An air service unit of about 1 kg, and above it a small air reservoir, hang between the two posts of a machine column, each on a support of its own. The posts are 60 mm deep box tubes with 5 mm corner radii and 180 mm between their inner faces; each unit has a flat back with ears 30 mm high and 4 mm thick, and 4.5 mm holes 160 mm apart, centred between the posts. Units must come off from the front with one tool, nothing may stick out behind the posts, and the area gets wet. Design this support, of which 80 are needed a year.

One bar across the gap does the job: flat bar 30 x 4 in stainless 304, sawn to 180 mm and welded to both posts. Its 30 mm height matches the ears, so they have full backing.

Two M4 holes are tapped straight into the bar, 160 mm apart. This leaves 10 mm from each hole to the weld at the end. Four millimetres give nearly six turns of a 0.7 mm thread, plenty for a unit of 1 kg, and nobody has to hold a nut behind the column.

The bar can sit 5 mm in from the posts' rear faces, where their round corners end and the weld finds a flat side. An M4 x 10 screw then passes 4 mm of ear and 4 mm of bar, and its tip stays 3 mm inside the posts. Sawing, drilling and tapping are all it takes.

The part in CadQuery (millimetres):

```python
"""Air strip."""

import cadquery as cq

TUBE = 60
COLUMN_W = 300
AIR_STRIP = (COLUMN_W - 2 * TUBE, 30, 4)
AIR_SCREWS = 160

result = (
    cq.Workplane("XY")
    .box(*AIR_STRIP, centered=(True, True, False))
    .pushPoints([(-AIR_SCREWS / 2, 0), (AIR_SCREWS / 2, 0)])
    .circle(4 / 2)
    .cutThruAll()
)
```
